Covers close both sides of a robot track, and this one fills the last 460 mm between a seam and the bed's end. Heights count from the floor, and widths from the track's middle. The bed beam's outer face is at 560, with M6 threads at height 1,200, placed 165 and 295 from the seam. The cover before it has its outer face at 562, its lower edge at 1,180 and its flat top at 1,400, with a 13 mm bevel between. A strap under the seam, its top at 1,398, offers M6 threads 24 past the seam, at 498 and 530. Below the top passes a carriage plate, 1,386 high and 542 out; fittings on it rise past the cover out to 475. The seam is at the left on one side of the track and at the right on the other. Sixty are needed a year.

The cover only has to close the gap, line up with its neighbour and miss the carriage. Sheet steel DC01 of 2 mm, laser-cut and folded, is enough, and powder coating protects it.

Two bends of 45° continue the neighbour's bevel. The flat top reaches in to 481, which leaves 6 to the fittings at 475. Its underside at 1,398 clears the carriage plate by 12. The side goes down to 1,180, so the screws at 1,200 have 20 mm of sheet below them.

The blank is 458 long, 1 short at each end, so that covers never butt. Two 6.6 holes meet the beam, and two more meet the strap. I repeat the strap's pair at the other end. The cover is then symmetrical, and the same piece turned round serves both sides of the track. The pair at the bed's end stays empty.

The model, in CadQuery:

```python
"""Far end cover. x counts from the track's middle and z from the floor, but y from the cover's middle, 230 from the seam."""

import math
import cadquery as cq

EDGE_BREAK = 0.3  # on cut edges that a hand meets
CLEAR = {6: 6.6}

TRACK = 20000
BED_HALF = 560
COVER_TOP, COVER_H, COVER_L, COVER_T, COVER_LIP, COVER_BEVEL = 1400, 220, 1250, 2, 80, 13
FIRST_COVER = 790
SEAMS = [-TRACK / 2 + FIRST_COVER + k * COVER_L for k in range(TRACK // COVER_L)]
LAST_COVER = TRACK / 2 - SEAMS[-1]
COVER_SCREW_Z = COVER_TOP - COVER_H + 20
SPLICE_X = (498, 530)
SPLICE_Y = 24

length, spots = LAST_COVER, (-65, 65)
x, top = BED_HALF + COVER_T / 2, COVER_TOP - COVER_T / 2
inner = 1.25 * COVER_T


def skin(d):
    """The sheet's line (x, z), moved outwards by d, with sharp corners."""
    miter = d * math.tan(math.radians(22.5))
    return [
        (x + d, COVER_TOP - COVER_H),
        (x + d, top - COVER_BEVEL + miter),
        (x - COVER_BEVEL + miter, top + d),
        (x - COVER_LIP, top + d),
    ]


outside, inside = skin(COVER_T / 2), skin(-COVER_T / 2)
cover = (
    cq.Workplane("XZ")
    .polyline(outside + inside[::-1])
    .close()
    .extrude((length - 2) / 2, both=True)
)

# Bends
for corners, radius in ((outside[1:-1], inner + COVER_T), (inside[1:-1], inner)):
    for px, pz in corners:
        cover = cover.edges(cq.selectors.NearestToPointSelector((px, 0, pz))).fillet(radius)

# Cut edges, but not the short ones across the thickness
ends = cover.faces("|Y").edges().filter(
    lambda e: e.Length() > COVER_T + EDGE_BREAK or e.geomType() == "CIRCLE"
)
tips = cover.faces("<X or <Z").edges("|Y")
cover = ends.add(tips).chamfer(EDGE_BREAK)

# Screw holes in the side, splice holes in the top
screws = (
    cq.Workplane("YZ", origin=(x, 0, 0))
    .pushPoints([(y, COVER_SCREW_Z) for y in spots])
    .circle(CLEAR[6] / 2)
    .extrude(COVER_T, both=True)
)
splices = (
    cq.Workplane("XY", origin=(sum(SPLICE_X) / 2, 0, top))
    .rarray(SPLICE_X[1] - SPLICE_X[0], length - 2 * SPLICE_Y, 2, 2)
    .circle(CLEAR[6] / 2)
    .extrude(COVER_T, both=True)
)

result = cover.cut(screws).cut(splices)
```
